- Body of a tool changer's robot half, guiding an air piston that locks the tool. Datum: piston axis, front face x = 0; y sideways, z up.
- Piston: 70 mm head between x = 35 and 75, 50 mm nose ahead, both with O-rings. Release air arrives from behind at (30.5, 30).
- Front plate, 120 x 85: M6 at (±32.5, ±33.5), M5 at (±52.5, ±20), 6 mm dowels at (-46.5, 30) and (46.5, -30). Air lines at (±43, ±11), fed from the sides through M6 fittings.
- Ball cage: 50 mm spigot, six M5 on a 62 mm circle.
- Rear plate, 92 x 85, at x = 75: 70 mm spigot, M6 at (±37, 22) and (±36, -33), 8 mm dowel at (38.5, -19).
- Underneath: 4 mm sensor from x = 53.5 at y = -8; flush 5 mm bar, M3 at x = 5 and 15, y = -19.5.
- Side at y = -46: M4 for accessories at x = 52, z = ±14.5 and x = 66, z = 14.5; spare M5 release port at x = 44.5, z = 0, closed by a plug.
- 0.7 MPa, 60 N m, coolant. 200 a year.

The piston's head and nose must run on one axis, and the front and rear spigots centre in the same two bores. I mill the body from a 6061 block and finish both bores in one clamping. Hard anodising gives the bore its running surface.

The front is 120 mm wide for the plate. Behind it, 45 degree flanks bring the body down to the 92 mm of the rear plate. Each bore that an O-ring enters from behind opens over a 30 degree lead-in, so no seal meets an edge.

Release air comes down a 5 mm drilling outside the cylinder, and a shallow scallop at the cylinder's floor joins the two. The side ports meet the front air lines inside the body.

The lock sensor lies in a slot close under the bore, with a ball-ended hollow to lead it in. The thinnest wall there is 2.7 mm. At 0.7 MPa it sees about 0.7 × 35 / 2.7 = 9 MPa.

The part in build123d (millimetres):

```python
"""Housing, with its front face at x = 0.

REAR_X, CHAMBER_X and the x of the sensor, its way and the holder count from the front plate's face, PLATE_T ahead of that.
"""

from math import cos, hypot, radians, sin, tan
from typing import NamedTuple
from build123d import *

PX = (1, 0, 0)
MX = (-1, 0, 0)
PY = (0, 1, 0)
PZ = (0, 0, 1)
SIDES = (1, -1)  # far, near
PITCH = {3: 0.5, 4: 0.7, 5: 0.8, 6: 1, 8: 1.25}
POINT = tan(radians(31))  # height of a 118 degree drill point per radius
REAM_STOCK, REAM_RUNOUT, PRESS = 0.2, 1, 0.02  # dowels are pressed into holes from an undersize reamer
BREAK = 0.3  # cut edges that a hand or a lead meets are broken by so much; drawn at the holes only
SEAL_RUN = 1 / tan(radians(30))  # length, per radius, of the 30 degree lead-ins that seals pass


class Holes(NamedTuple):
    """Like holes, drilled along one way from their spots."""

    way: tuple
    spots: list
    d: float
    depth: float
    thread: float = 0  # tapped length
    reamed: bool = False
    seat: tuple = None  # counterbore: diameter, depth
    lead: float = 0  # chamfer at the mouth

    @property
    def pitch(self):
        return PITCH[self.d]

    @property
    def drill(self):
        return round(self.d - (self.pitch if self.thread else REAM_STOCK * self.reamed), 1)

    @property
    def drilled(self):
        return self.depth + REAM_RUNOUT * self.reamed


def four(y, z):
    return [(a * y, b * z) for a in SIDES for b in SIDES]


def circle_of(radius, count, start=0):
    return [(radius * cos(radians(start + 360 / count * k)), radius * sin(radians(start + 360 / count * k))) for k in range(count)]


def at_x(x, points):
    return [(x, y, z) for y, z in points]


BODY_W, BODY_H, CORNER = 120, 85, 14
PLATE_T = 13
HOUSING_L, WIDE_L, REAR_W, FOOT_CORNER, FLANK_BLEND = 75, 25, 92, 4, 5
SEAM = 0.4
REAR_X = PLATE_T + HOUSING_L
FLANK_END = WIDE_L + (BODY_W - REAR_W) / 2
FOOT_START = FLANK_END + FOOT_CORNER + 1
PLATE_M6, PLATE_M5 = four(32.5, 33.5), four(52.5, 20)
PLATE_DOWELS = [(-46.5, 30), (46.5, -30)]
CAGE_SCREWS = circle_of(31, 6, 30)
LINE_Y, LINE_Z, LINE_D = 43, 11, 3  # four air lines cross the coupling face
LINES = four(LINE_Y, LINE_Z)
PORT_SEAT = (6.8, 1.15)  # for O-ring 4 x 1.5
SIDE_PORT_X, SPARE_PORT_X = 6.5, 44.5
ACCESSORY_HOLES = [(52, 14.5), (52, -14.5), (66, 14.5)]
REAR_SCREWS = [(s * y, z) for s in SIDES for y, z in ((37, 22), (36, -33))]
ROBOT_DOWEL = 8
ROBOT_DOWEL_SUNK = 12
ROBOT_DOWEL_AT = (38.5, -19)
FITTING_Y = 37.5
FITTING_Z = REAR_W / 2 + BODY_H / 2 - CORNER - FITTING_Y
RELEASE_FEED = (FITTING_Y - 7, FITTING_Z - 7)
RELEASE_D = 5
FEED_SEAT = (8.8, 1.15)
LOCK_BORE = 70
NOSE_BORE = 50
CHAMBER_X, BORE_LEAD = 48, 0.7  # floor of the lock cylinder, from the front plate's face
SCALLOP_D, SCALLOP_W, SCALLOP_R = 32, 3, 28  # joins the release drilling to the bore
SCALLOP_AT = tuple(v * SCALLOP_R / hypot(*RELEASE_FEED) for v in RELEASE_FEED)
C_SLOT_D, C_SLOT_W, C_SLOT_Z = 4.2, 3, 2.6  # 4 mm C-slot for cylinder sensors
SENSOR_SLEEVE = 1.5
LOCK_SENSOR = (66.5, -8)
BED_Y, BED_H, BED_R, BED_END, LEADWAY_W = (-29, -14.5), 5, 2.5, 36, 5  # bed for the holder and a lead, under plate and housing
LEADWAY = [(BED_END - BED_R, BED_Y[0] + BED_R), (52, LOCK_SENSOR[1]), (LOCK_SENSOR[0] - LEADWAY_W / 2, LOCK_SENSOR[1])]
FUNNEL_D, FUNNEL_AT = 6, (LOCK_SENSOR[0] - SENSOR_SLEEVE, LOCK_SENSOR[1])  # a ball-ended hollow leads the lock sensor into its slot
HOLDER_SCREWS = [(x, -19.5) for x in (18, 28)]
HW, HH, RW = BODY_W / 2, BODY_H / 2, REAR_W / 2


def section(half_width, top, bottom):
    """The body's outline in y and z, with its corners cut."""
    half = [(half_width - bottom, -HH), (half_width, bottom - HH), (half_width, HH - top), (half_width - top, HH)]
    return half + [(-y, z) for y, z in reversed(half)]


FRONT_SECTION, REAR_SECTION = section(HW, CORNER, CORNER), section(RW, CORNER, FOOT_CORNER)
HOUSING_FRONT = dict(
    plate_m6=Holes(PX, at_x(0, PLATE_M6), 6, 19, thread=16),
    plate_m5=Holes(PX, at_x(0, PLATE_M5 + CAGE_SCREWS), 5, 17, thread=14.5),
    dowels=Holes(PX, at_x(0, PLATE_DOWELS), 6 - PRESS, 9, reamed=True, lead=0.3),
    air_lines=Holes(PX, at_x(0, LINES), LINE_D, SIDE_PORT_X + 1, seat=PORT_SEAT))
HOUSING_REAR = dict(
    rear_plate=Holes(MX, at_x(HOUSING_L, REAR_SCREWS), 6, 20, thread=17),
    robot_dowel=Holes(MX, at_x(HOUSING_L, [ROBOT_DOWEL_AT]), ROBOT_DOWEL - PRESS, ROBOT_DOWEL_SUNK, reamed=True, lead=0.3),
    release_air=Holes(MX, at_x(HOUSING_L, [RELEASE_FEED]), RELEASE_D, REAR_X - CHAMBER_X - 2, seat=FEED_SEAT),
    sensor_slot=Holes(MX, [(HOUSING_L, LOCK_SENSOR[1], C_SLOT_Z - HH)], C_SLOT_D, REAR_X - LEADWAY[-1][0]))
HOUSING_UNDER = dict(holder_screws=Holes(PZ, [(x - PLATE_T, y, BED_H - HH) for x, y in HOLDER_SCREWS], 3, 8, thread=6.5))
HOUSING_SIDES = {s: dict(jaw_ports=Holes((0, -s, 0), [(SIDE_PORT_X, s * HW, k * LINE_Z) for k in SIDES], 6, HW - LINE_Y + 1.5, thread=9, lead=BREAK))
                 for s in SIDES}
HOUSING_SIDES[-1].update(
    accessory_holes=Holes(PY, [(x, -RW, z) for x, z in ACCESSORY_HOLES], 4, 8.5, thread=7, lead=BREAK),
    spare_release_port=Holes(PY, [(SPARE_PORT_X, -RW, 0)], 5, 8.5, thread=7.2, lead=BREAK),
    spare_port_passage=Holes(PY, [(SPARE_PORT_X, -RW, 0)], 2.5, RW - LOCK_BORE / 2 + 1))


def half_section(profile):
    """A face through points (r, z), to be revolved about Z."""
    return Face(Wire.make_polygon([(r, 0, z) for r, z in profile]))


def pointing(spot, way):
    """The place of a hole or screw at spot, whose -z runs along way."""
    return Plane(origin=spot, z_dir=-Vector(way)).location


def cut_holes(*groups):
    """Takes the holes out of the part that is being built."""
    for h in groups:
        mouth = (h.seat[0] if h.seat else h.d) / 2
        wall = [(0, 0), (mouth + h.lead, 0)] + ([(mouth, h.lead)] if h.lead else [])
        if h.seat:
            wall += [(r, h.seat[1]) for r in (mouth, h.d / 2)]
        if h.thread or h.reamed:
            wall += [(r, h.thread or h.depth) for r in (h.d / 2, h.drill / 2)]
        wall += [(h.drill / 2, h.drilled), (0, h.drilled + h.drill / 2 * POINT)]
        with Locations(*[pointing(spot, h.way) for spot in h.spots]):
            add(Solid.revolve(half_section([(r, -z) for r, z in wall]), 360, Axis.Z), mode=Mode.SUBTRACT)


def end_edges(part, axis, index):
    return part.faces().filter_by(axis).sort_by(axis)[index].outer_wire().edges()


floor, lead = CHAMBER_X - PLATE_T, BORE_LEAD * SEAL_RUN
with BuildPart() as housing:
    with BuildSketch(Plane.YZ):
        Polygon(*FRONT_SECTION, align=None)
    extrude(amount=HOUSING_L)
    # Flanks at 45 degrees lead in to the narrow rear
    with BuildPart(mode=Mode.SUBTRACT):
        with BuildSketch():
            Polygon((WIDE_L, HW), (FLANK_END + CORNER, RW - CORNER), (HOUSING_L, RW - CORNER), (HOUSING_L, HW), align=None)
            mirror(about=Plane.XZ)
        extrude(amount=HH, both=True)
        with BuildSketch(Plane.YZ):
            Polygon((RW, -HH), *REAR_SECTION[2:6], (-RW, -HH), align=None)
        extrude(amount=HOUSING_L, mode=Mode.SUBTRACT)
    fillet([e for e in housing.edges() if FLANK_END - 1 < e.center().X < FLANK_END + CORNER and abs(e.center().X + abs(e.center().Y) - WIDE_L - HW) < 0.1
            and abs(e.center().Z) < HH - 1], FLANK_BLEND)
    # The lower rear edges are bevelled
    for s in SIDES:
        with BuildSketch(Plane(origin=(FOOT_START + HOUSING_L / 2, s * (RW + 1), -HH - 1), x_dir=PX, z_dir=(0, -s, 0))):
            SlotCenterToCenter(HOUSING_L, 2 * (FOOT_CORNER + 2))
        extrude(amount=FOOT_CORNER + 1.5, taper=45, mode=Mode.SUBTRACT)
    chamfer(end_edges(housing, Axis.X, 0) + end_edges(housing, Axis.X, -1), SEAM)
    # Cylinder
    with BuildSketch():
        Polygon((0, 0), (HOUSING_L, 0), (HOUSING_L, LOCK_BORE / 2 + BORE_LEAD), (HOUSING_L - lead, LOCK_BORE / 2), (floor, LOCK_BORE / 2),
                (floor, NOSE_BORE / 2 + BORE_LEAD), (floor - lead, NOSE_BORE / 2), (0.5, NOSE_BORE / 2), (0, NOSE_BORE / 2 + 0.5), align=None)
    revolve(axis=Axis.X, mode=Mode.SUBTRACT)
    with BuildSketch(Plane.YZ.offset(floor + 0.5)):
        with Locations(SCALLOP_AT):
            Circle(SCALLOP_D / 2)
    extrude(amount=SCALLOP_W, mode=Mode.SUBTRACT)
    # Bed of the sensor holder, way for the lock sensor and its lead, and the mouth of its slot
    underside = Plane.XY.offset(-HH).shift_origin((-PLATE_T, 0, -HH))
    with BuildSketch(underside):
        with Locations((0, BED_Y[0])):
            RectangleRounded(BED_END, BED_Y[1] - BED_Y[0], BED_R, align=Align.MIN)
        for a, b in zip(LEADWAY, LEADWAY[1:]):
            SlotCenterPoint((Vector(a) + Vector(b)) / 2, b, LEADWAY_W)
    extrude(amount=BED_H, mode=Mode.SUBTRACT)
    with BuildSketch(underside):
        SlotCenterPoint((REAR_X, LOCK_SENSOR[1]), LEADWAY[-1], C_SLOT_W)
        with Locations(FUNNEL_AT):
            Circle(FUNNEL_D / 2)
    extrude(amount=C_SLOT_Z, mode=Mode.SUBTRACT)
    with Locations(underside * Pos(*FUNNEL_AT, C_SLOT_Z)):
        Sphere(FUNNEL_D / 2, arc_size1=0, align=(Align.CENTER, Align.CENTER, Align.MIN), mode=Mode.SUBTRACT)
    cut_holes(*HOUSING_FRONT.values(), *HOUSING_REAR.values(), *HOUSING_UNDER.values(), *HOUSING_SIDES[1].values(), *HOUSING_SIDES[-1].values())

result = housing.part
```
